The hollow front of a motor's gear holds the screw that keeps the gear on its shaft, and this piece shuts that hollow against the gearbox's grease while it turns at up to 2500 rpm. Measured from the gear's front face, there is a 39 mm bore 7 mm deep, which ends on a shoulder that narrows to 36 mm, and the screw's head lies at 8 mm. It carries no working load, but a fitter has to get it out without marking the gear; 2,000 a year.

A press fit needs no groove or extra screw in the gear, so this is a plain disc of 39.06 mm, 0.06 over the bore. The 3 mm thickness sits against the shoulder, 4 mm below the gear's face and 1 mm clear of the screw's head. A 0.5 mm chamfer on the inner edge leads it in.

The awkward part is removal, since a sunk disc offers nothing to grip. I put an M4 thread through the middle. A long screw turned into it bears on the gear's own screw and pushes the cap out. In service a short grub screw closes the thread.

Nothing here needs strength, so free-cutting 11SMnPb30 is enough. It is turned, tapped and parted from bar, then faced.

CAD program (CadQuery, mm):

```python
"""Pinion cap. It closes the screw's room against grease. A long screw in place of its plug bears on the pinion's screw and jacks it out.
z = 0 is the cap's outer face, 4 mm below the gear's front face, and z points into the gear."""

import cadquery as cq

LEAD_IN = 0.5
CAP_D = 39
CAP_THICK = 3
CAP_THREAD = 4

piece = (
    cq.Workplane("XY")
    .circle((CAP_D + 0.06) / 2)
    .extrude(CAP_THICK)
    .faces("<Z").edges().chamfer(0.3)
    .faces(">Z").edges().chamfer(LEAD_IN)
    .faces(">Z").workplane().hole(CAP_THREAD)
)

result = piece
```
